- Outer wall of a phone stand's column; carries head and phone.
- Datum: pan axis and lower end; front is -y.
- Below: a disc of 19.5 mm radius. Inside: a carrier plate, 18 mm in radius, top at 4.1 mm; four ST2.2 screws rise 6.9 mm above it at (±10.3, -12) and (±12.1, 10.1). It must fit one way round.
- Contents enter from below: 17.3 mm in radius at the sides, 17.4 behind. Above 59.6 mm, they stay within x = ±11 mm or in front of y = -1.3 mm.
- Above: the head, 20.2 mm in radius, starts at 64.9 mm and seats at 67.3 mm; below that seat it is 19.25 mm in radius inside, with a key 4 mm wide at the back; two ST2.9 x 13 screws at (±14.4, 2).
- Right: USB-C plug, 12.35 high x 6.5, centred at 54.6 mm.
- Left: a switch button at x = -17.1, 54.6 mm up, 0.2 mm travel, 2.2 N, pressed from outside.
- Front: a 2.4 mm light rod with a 3 mm collar at 62.4 mm, held by four crush ribs 2.7 mm across.
- 0.62 N m at the head's seat. 100,000 a year.

The load is small for a closed ring of this size, so moulding and assembly set the walls, which are mostly about 2 mm. ABS is enough, and slides form the three side openings.

A ledge at 4.1 mm seats the carrier, with four screw bosses above it. A 3 mm rib at the front fits a notch in the carrier and fixes its angle. 

At the top, two 5 mm lugs take the head's screws. They end level with the lip, so the head has one seat and cannot rock.

Instead of a separate button, a tongue 4.6 mm wide is cut free in the left wall. Its root is thinned from outside to a leaf about 1.2 mm thick and 7 mm long. The tongue meets the switch after about 0.35 mm and adds about 1 N to its 2.2 N.

The plug's window is 12.8 x 6.9 mm, and the light rod's hole 2.6 mm.

CAD program (CadQuery, mm):

```python
"""Tube. Its lower end is at z = 0; the constants that end in _Z count from the desk, 14.4 mm lower."""

import math
import cadquery as cq

DRAFT = 0.6  # degrees
WALL = 2
LEAD_IN = 0.3
PILOT_D = 1.75
BIG_CLEAR_D = 3.3
CARRIER_Z = 15.9
CARRIER_R = 18
FLANGE_T = 2.6
CLOCK_W, CLOCK_Y = 3, -16.7  # a rib in the tube and a notch in the carrier
TUBE_Z, TUBE_H, COLUMN_R = 14.4, 64.3, 20.2
LIP_H, LIP_R, SEAM, LIP_KEY_W = 3, 19.15, 0.6, 4
LIP_Z = TUBE_Z + TUBE_H + LIP_H
TUBE_DRAFT, HEAD_DRAFT = 0.6, 0.7  # the column's walls lean
LEDGE_Z = CARRIER_Z + FLANGE_T
BORE_R, FLANK_R = (17.6, 18.22), (18, 17.38)  # inside the tube, at its ledge and at its lip
FLANK_Y, SHUT_OFF = (-6.4, 7.7), 2.5  # where the flanks' core meets the bore's, and the angle at which it does
CARRIER_SCREWS = [(side * x, y) for x, y in ((10.3, -12), (12.1, 10.1)) for side in (-1, 1)]
TUBE_BOSS_D, TUBE_BOSS_H = 4.6, 8.1
HEAD_SCREWS, HEAD_BOSS_D, LUG_T = [(-14.4, 2), (14.4, 2)], 5.6, 5
LIGHT_Z, LIGHT_D, LIGHT_RING_D, LIGHT_RING_DEPTH = 76.8, 2.6, 5.4, 0.8
PORT_Z = 69  # charging socket on the right flank
USB_FACE_X = 17.25
USB_WINDOW = (6.9, 12.8, 1)  # width, height and corner radius, for a USB Type-C plug's body of 6.5 x 12.35
KEY_W, KEY_SLIT, KEY_ROOT_Z, KEY_TIP_Z = 4.6, 1, 53, 71.3  # a tongue that lies flush in the wall
KEY_SPRING_L, KEY_SPRING_X = 7, -18.85  # its thinned root
HEAD_Z = TUBE_Z + TUBE_H + SEAM
RAIL_X = 16.8


def figure(plane, *points):
    """A closed polygon on a plane."""
    return cq.Workplane(plane).polyline(points).close()


def peg(at, way, d, length, draft=DRAFT):
    """A boss or a core pin that narrows from its root."""
    if not draft:
        return cq.Solid.makeCylinder(d / 2, length, at, way)
    return cq.Solid.makeCone(d / 2, d / 2 - length * math.tan(math.radians(draft)), length, at, way)


def pilot(at, way, depth, d=PILOT_D):
    """The cored hole for a tapping screw, with its lead-in."""
    return peg(at, way, d, depth).fuse(peg(at, way, d + 2 * LEAD_IN, LEAD_IN + 0.1, 45))


def webbed(at, toward, d, reach):
    """The outline of a round boss with a web as wide as itself toward the wall."""
    r = d / 2
    return (
        cq.Workplane(cq.Plane(origin=at, xDir=toward, normal=(0, 0, 1)))
        .moveTo(0, r)
        .threePointArc((-r, 0), (0, -r))
        .lineTo(reach, -r)
        .lineTo(reach, r)
        .close()
    )


def column_r(z):
    """The column is widest at its seam, and has draft each way."""
    above = z - HEAD_Z + SEAM / 2
    return COLUMN_R - abs(above) * math.tan(math.radians(HEAD_DRAFT if above > 0 else TUBE_DRAFT))


def flank_band():
    """The flanks and their lugs are cored from below, the rest of the bore from above.."""
    ledge, lip_top, (front, back) = LEDGE_Z - TUBE_Z, LIP_Z - TUBE_Z, FLANK_Y
    lost = (lip_top - ledge) * math.tan(math.radians(SHUT_OFF))
    return figure("YZ", (front, ledge), (back, ledge), (back - lost, lip_top), (front + lost, lip_top)).extrude(COLUMN_R, both=True)


def usb_window():
    """A plug's body passes through the wall, up to the socket's mouth."""
    width, height, corner = USB_WINDOW
    return (
        cq.Workplane("YZ", origin=(USB_FACE_X - 0.5, 0, PORT_Z - TUBE_Z))
        .placeSketch(cq.Sketch().rect(width, height).vertices().fillet(corner))
        .extrude(4, taper=-1)
    )


def key_cuts():
    """A slit frees the key from the left flank, and a groove thins its root to a spring.."""
    root, tip, half = KEY_ROOT_Z - TUBE_Z, KEY_TIP_Z - TUBE_Z + KEY_SLIT / 2, (KEY_W + KEY_SLIT) / 2
    outer, inner = half + KEY_SLIT / 2, half - KEY_SLIT / 2
    over, under = tip + KEY_SLIT / 2, tip - KEY_SLIT / 2
    bend = 2  # radius of the slit's middle line
    slit = (
        cq.Workplane("YZ", origin=(-RAIL_X, 0, 0))
        .moveTo(-outer, root - 2)
        .lineTo(-outer, tip - bend)
        .tangentArcPoint((bend - half, over), relative=False)
        .lineTo(half - bend, over)
        .tangentArcPoint((outer, tip - bend), relative=False)
        .lineTo(outer, root - 2)
        .tangentArcPoint((inner, root - 2), relative=False)
        .lineTo(inner, tip - bend)
        .tangentArcPoint((half - bend, under), relative=False)
        .lineTo(bend - half, under)
        .tangentArcPoint((-inner, tip - bend), relative=False)
        .lineTo(-inner, root - 2)
        .tangentArcPoint((-outer, root - 2), relative=False)
        .close()
        .extrude(-4)
    )
    groove = figure(
        "XZ",
        (KEY_SPRING_X, root),
        (KEY_SPRING_X, root + KEY_SPRING_L),
        (KEY_SPRING_X - 1.5, root + KEY_SPRING_L + 1.5),
        (KEY_SPRING_X - 1.5, root - 1.5),
    ).extrude(half, both=True)
    return slit.union(groove)


foot_r, top_r = column_r(TUBE_Z), column_r(TUBE_Z + TUBE_H)
ledge, lip_top = LEDGE_Z - TUBE_Z, LIP_Z - TUBE_Z
light = cq.Vector(0, -column_r(LIGHT_Z), LIGHT_Z - TUBE_Z)

flanks = cq.Workplane(obj=cq.Solid.makeCone(*FLANK_R, lip_top - ledge, cq.Vector(0, 0, ledge))).intersect(flank_band())
bore = cq.Workplane(obj=cq.Solid.makeCone(*BORE_R, lip_top - ledge, cq.Vector(0, 0, ledge))).cut(flank_band())

tube = (
    figure("XZ", (CARRIER_R + 0.45, 0), (foot_r - 0.25, 0), (foot_r, 0.25), (top_r, TUBE_H), (LIP_R + 0.05, TUBE_H), (LIP_R, lip_top),
           (0, lip_top), (0, ledge), (CARRIER_R + 0.1, ledge), (CARRIER_R + 0.16, LEAD_IN))
    .revolve(360, (0, 0, 0), (0, 1, 0))
    .cut(bore)
    .cut(flanks)
)

for x, y in CARRIER_SCREWS:
    boss = webbed((x, y, ledge), (x, y, 0), TUBE_BOSS_D, 2.6).extrude(TUBE_BOSS_H, taper=DRAFT)
    tube = tube.union(boss).cut(pilot(cq.Vector(x, y, ledge), cq.Vector(0, 0, 1), TUBE_BOSS_H))

# it clocks the carrier
rib = cq.Workplane("XY", origin=(0, CLOCK_Y - WALL / 2, ledge)).rect(CLOCK_W, WALL).extrude(0.6 - ledge, taper=5)
tube = tube.union(rib)

for x, y in HEAD_SCREWS:  # the lugs end level with the lip, so that the head has one seat
    lug = webbed((x, y, lip_top), (x, 0, 0), HEAD_BOSS_D + 0.2, 3.6).extrude(-LUG_T, taper=1)
    tube = tube.union(lug).cut(peg(cq.Vector(x, y, lip_top - LUG_T), cq.Vector(0, 0, 1), BIG_CLEAR_D, LUG_T))

# for the head's key
keyway = cq.Workplane("XY", origin=(0, LIP_R, TUBE_H)).rect(LIP_KEY_W + 0.1, 3).extrude(LIP_H, taper=-2)

tube = (
    tube.cut(keyway)
    .cut(usb_window())
    .cut(key_cuts())
    .cut(cq.Workplane(obj=peg(light - cq.Vector(0, 1, 0), cq.Vector(0, 1, 0), LIGHT_D, 4, 0)))
    .cut(cq.Workplane(obj=peg(light - cq.Vector(0, 0.1, 0), cq.Vector(0, 1, 0), LIGHT_RING_D + 0.2, LIGHT_RING_DEPTH + 0.1, 52)))
)

result = tube
```
